Two plastic shaft ends of a toy gear motor must turn as one, and this piece joins them; it is also the axle of a faster gear between them. It carries 0.078 N m of torque and about 0.06 N m of bending.

From its own middle, the shaft end on one side has a 1.98 mm bore from 5.35 to a floor at 10.5. On the other side the bore is the same size, from 3.9 to a floor at 10.5. Both may be as small as 1.915 mm. The gear has a bore of 2.10 mm at least. It runs from 1.8 on the second side to 5.25 on the first, at about 800 rpm against this piece's 200. One shaft end is fitted first, and the free end is then slid through the gear. The yearly number is 2,000,000.

The floors fix the length at 21 mm, and the gear's bore suits a 2 mm shank. What remains is to carry torque into plastic without anything too large to pass the gear.

Each end has a straight knurl, 4.5 mm long, with 24 narrow crests at 2.08 mm. Held between 2.04 and 2.09, the crests pass the gear and still bite into both bores at every limit. The first knurl begins at 5.4, just beyond the gear's running length, so the gear turns on smooth steel.

Torque makes about 60 MPa of shear at the knurl's 1.88 mm root, and bending 60 / 0.785 = 76 MPa in the shank. Bolt steel 23MnB4 carries both easily; it is hardened so that the crests and the running surface last.

Wire of the finished diameter is cut, pointed on a header, knurled, hardened and tumbled, which is quick at this volume and wastes almost nothing. The points lead it into the bores.

The model, in CadQuery:

```python
"""Spindle."""

import cadquery as cq

LEAD_IN = 0.3
AXLE_D = 2
SPINDLE_L = 21
KNURL_L, FLUTE_DEPTH = 4.5, 0.1  # straight knurls
SPINDLE_KNURL_D, SPINDLE_FLUTES = 2.08, 24  # narrow crests, which cut into the shaft ends and key them
SPINDLE_KNURLS = [2 * LEAD_IN - SPINDLE_L / 2, SPINDLE_L / 2 - 2 * LEAD_IN - KNURL_L]  # where each begins


def knurl(d, flutes, start):
    """A straight knurl: what is pressed out of the flutes stands up as crests."""
    plane = cq.Workplane("XY", origin=(0, 0, start))
    grooves = plane.polarArray(d / 2, 180 / flutes, 360, flutes).polygon(4, 2 * FLUTE_DEPTH).extrude(KNURL_L)
    return plane.circle(d / 2).extrude(KNURL_L).cut(grooves)


def make_spindle():
    """Hardened, and knurled at both ends, where it is pressed into the two shaft ends. The crests pass the bore of the gear between them."""
    spindle = cq.Workplane("XY").circle(AXLE_D / 2).extrude(SPINDLE_L / 2, both=True)
    spindle = spindle.faces("<Z or >Z").edges().chamfer(LEAD_IN)
    for start in SPINDLE_KNURLS:
        seat = cq.Workplane("XY", origin=(0, 0, start)).circle(SPINDLE_KNURL_D / 2).extrude(KNURL_L)
        spindle = spindle.cut(seat).union(knurl(SPINDLE_KNURL_D, SPINDLE_FLUTES, start))
    return spindle


result = make_spindle()
```
